This plate closes the top of a drone's electronics bay, outdoors, and takes 800 N in its plane from each of four arm roots; 300 a year. In mm from its centre, each root's face stands 246 out on a diagonal, with M4 threads 10 and 24 behind it and 25 either side, and a lock housing 20 wide, its corners rounded to 6, reaching 28 behind it; M4 posts stand at (±42, ±180), (±180, ±76), (±38, ±94) and (±114, ±62), and four 2 thick walls, 194 out, have 20 long tabs at -100, 0 and 100. It carries two battery sockets (18 by 35 at (-160, ±36), M3 at 22 either side), a mast foot (11 spigot at (143, 0), M3 on an 11.5 radius at 0, 105 and 255 degrees) and an M6 aerial at (178, -118), and lets keys reach screws at (±68, ±165) and hands the boards, through a hatch that the battery tray, screwed to the posts at (±114, ±62), shuts on a seal 10 wide.

The load lies in the plane, so a thin sheet will do, as long as the inner posts keep it from buckling when lift presses the arm roots inward. I take 2 mm phenolic laminate: four screws share 800 N at each corner, and 200 / (4 × 2) = 25 MPa is modest for it. It also insulates round the battery sockets. All features go straight through, so a router cuts the whole plate from one side without tooling.

The outline is a 396 mm square whose corners are cut off at the arm roots. A notch 21 mm wide and 29 mm deep in each cut corner clears the lock housing. The wall slots are 2.2 mm wide, which leaves 0.1 mm a side, so the walls also carry shear.

The hatch is 190 by 116 mm with 20 mm corner radii. It opens the middle of the bay and stays inside the posts at (±114, ±62). Holes of 8 mm let the keys through and can be plugged afterwards.

CAD program (CadQuery, mm):

```python
"""Top plate."""

import math
import cadquery as cq

CLEAR = {3: 3.4, 4: 4.5}


def sin(a):
    return math.sin(math.radians(a))


def cos(a):
    return math.cos(math.radians(a))


def both(x, y):
    """The four places mirrored about both axes."""
    return [(x, y), (-x, y), (-x, -y), (x, -y)]


SHEET = 2
ARMS = [45, 135, 225, 315]
PLATE_HALF = 198
WALL_MID = 194
TABS = [-100, 0, 100]
TAB_SLOT = (21.5, 2.2)
KEY_HOLE = 8
STANDOFFS, TRAY_POSTS = both(42, 180) + both(180, 76) + both(38, 94), both(114, 62)  # the inner eight carry the packs and keep the top plate from buckling
HATCH = (190, 116, 20)
SOCKETS, SOCKET_CUTOUT, SOCKET_SCREWS = [(-160, 36), (-160, -36)], (18.4, 35.4), 22  # QS8 panel socket
MAST_AT, AERIAL_AT, AERIAL_HOLE = (143, 0), (178, -118), 6.5
ROOT_R = 246
FORK_SCREWS = [(x, y) for x in (-10, -24) for y in (25, -25)]
HOUSING_X = (-28, 22)
HOUSING_W = 20
LEG_X = 68
LEG_Y = 165
MAST_SPIGOT = 11
FOOT_SCREWS = [(11.5 * cos(a), 11.5 * sin(a)) for a in (0, 105, 255)]  # uneven, so that they fit one way only


def on_arms(points):
    """Places given from an arm root's face, on all four corners of a plate."""
    return [((ROOT_R + x) * cos(a) - y * sin(a), (ROOT_R + x) * sin(a) + y * cos(a)) for a in ARMS for x, y in points]


def plate_outline():
    corner, notch = PLATE_HALF * math.sqrt(2) - ROOT_R, HOUSING_W / 2 + 0.5
    edge = [(0, -notch), (HOUSING_X[0] - 1, -notch), (HOUSING_X[0] - 1, notch), (0, notch)]
    return on_arms([(0, -corner), *edge, (0, corner)])


PLATE_SCREWS = on_arms(FORK_SCREWS) + STANDOFFS
MAST_SCREWS = [(MAST_AT[0] + x, MAST_AT[1] + y) for x, y in FOOT_SCREWS]
SOCKET_HOLES = [(x, y + s * SOCKET_SCREWS) for x, y in SOCKETS for s in (1, -1)]
TOP_HOLES = {CLEAR[3]: SOCKET_HOLES + MAST_SCREWS, CLEAR[4]: PLATE_SCREWS + TRAY_POSTS, AERIAL_HOLE: [AERIAL_AT], KEY_HOLE: both(LEG_X, LEG_Y), MAST_SPIGOT + 0.1: [MAST_AT]}

hatch = cq.Workplane("XY").rect(*HATCH[:2]).extrude(SHEET).edges("|Z").fillet(HATCH[2])
sockets = cq.Workplane("XY").pushPoints(SOCKETS).rect(*SOCKET_CUTOUT).extrude(SHEET).edges("|Z").fillet(1.5)

plate = (
    cq.Workplane("XY")
    .polyline(plate_outline())
    .close()
    .extrude(SHEET)
    .edges("|Z")
    .fillet(3.5)
    .cut(hatch)
    .cut(sockets)
)

# tab slots along the four edges
plate = (
    plate.pushPoints([(x, y) for x in TABS for y in (WALL_MID, -WALL_MID)])
    .slot2D(*TAB_SLOT)
    .cutBlind(SHEET)
    .pushPoints([(x, y) for x in (WALL_MID, -WALL_MID) for y in TABS])
    .slot2D(*TAB_SLOT, 90)
    .cutBlind(SHEET)
)

for d, places in TOP_HOLES.items():
    plate = plate.pushPoints(places).circle(d / 2).cutBlind(SHEET)

result = plate
```
